Both ends of an air cylinder's stroke need a soft stop inside the 32 mm bore. Two work side by side, and together they take 0.77 J while air still pushes with 1,126 N.

Each sits on a flat metal face, our datum, with 27.2 mm of usable diameter. From that face rises a 17 mm spigot, 1.3 high, then an 18 mm bead up to 2.0. The stop must snap over the bead, and metal must never meet metal. Its height adds to the cylinder's length. When the piston starts back, air has to reach the area behind the struck face at once.

Surroundings are greased and dry of water. Plan for 20,000 a year.

20,000 a year pays for a mould, and TPU of about 93 Shore A is both springy and tough. The ring is 27 outside, so metal backs all of it, and 4 thick.

Its struck face is about 270 mm². At 30 MPa that gives 30 x 270 / 4 = 2 kN/mm each. Half the energy and half the push then squeeze it by 0.96 mm, with the bead still 1 mm away. The stiffness and the life are to be tested.

The hole is 16.6 for the first 1.3 mm, a light grip on the spigot, and then opens to 18.4 to take the bead. Four radial grooves, 2 wide and 0.6 deep, let air in behind the struck face. The back is flat, so the mould parts there and one half stays plain.

The model, in OpenSCAD:

```openscad
// Bumper. Its back lies on z = 0; the grooved face is struck.

$fn = 96;

bumper_d = 27;
bumper_bore = 16.6;
bumper_t = 4;            // metal backs all of it
bumper_recess_d = 18.4;  // takes the bead, which stays 2 under the struck face
air_grooves = 4;         // let the air in behind it
air_groove_w = 2;
air_groove_depth = 0.6;
spigot_d = 17;
spigot_l = 1.3;
eps = 0.01;

module air_groove() {
    translate([bumper_d / 2, 0, bumper_t + (eps - air_groove_depth) / 2])
        cube([bumper_d - spigot_d, air_groove_w, air_groove_depth + eps], center = true);
}

module bumper() {
    difference() {
        cylinder(d = bumper_d, h = bumper_t);

        translate([0, 0, -eps])
            cylinder(d = bumper_bore, h = bumper_t + 2 * eps);
        translate([0, 0, spigot_l])
            cylinder(d = bumper_recess_d, h = bumper_t - spigot_l + eps);

        for (i = [0 : air_grooves - 1])
            rotate([0, 0, 45 + i * 360 / air_grooves])
                air_groove();
    }
}

bumper();
```
